Close the battery hatch in the rear panel of an indoor transport cart. The opening is 172 wide and 96 high. Measured from its centre, four M4 nuts sit in the panel at 96 mm to each side and 35 mm up and down. Sensor rings come down to 60 mm above the centre. A foam block behind the door holds the battery in place and pushes outwards with 75 N near the middle. The door comes off for every battery change, so it gets handled a lot. 200 a year.

The door is a flat plate that laps the hatch from outside. It's laser cut from 2 mm DC01, tumbled so no edge is sharp in the hand, and powder coated.

At 212 by 114 it covers the opening by 20 mm at the sides, where the screws are, and by 9 mm above and below. Its top edge is 57 mm above the centre, 3 mm under the sensor rings. The corners are rounded to 6. Holes of 4.5 leave an M4 screw enough play to find all four nuts.

The foam's push is the only load. Taken as a point in the middle of the 192 mm between screws, 75 N gives 3.6 N m on 76 mm³, or 47 MPa, and the plate bows by about 0.7 mm. So a flat sheet is stiff enough, and I don't need folded edges or a hinge.

The model, in build123d:

```python
"""Battery door. Closes the hatch in the rear panel"""

from build123d import *

SKIN = 2  # thickness of the door's sheet
DOOR = (212, 114)
DOOR_SCREWS = (192, 70)
CLEAR = {3: 3.4, 4: 4.5, 5: 5.5, 6: 6.6, 8: 9}
SIDES = (-1, 1)


def grid(size):
    return [(i * size[0] / 2, j * size[1] / 2) for i in SIDES for j in SIDES]


with BuildPart() as door:
    with BuildSketch():
        RectangleRounded(*DOOR, 6)
        with Locations(*grid(DOOR_SCREWS)):
            Circle(CLEAR[4] / 2, mode=Mode.SUBTRACT)
    extrude(amount=SKIN)

result = door.part
```
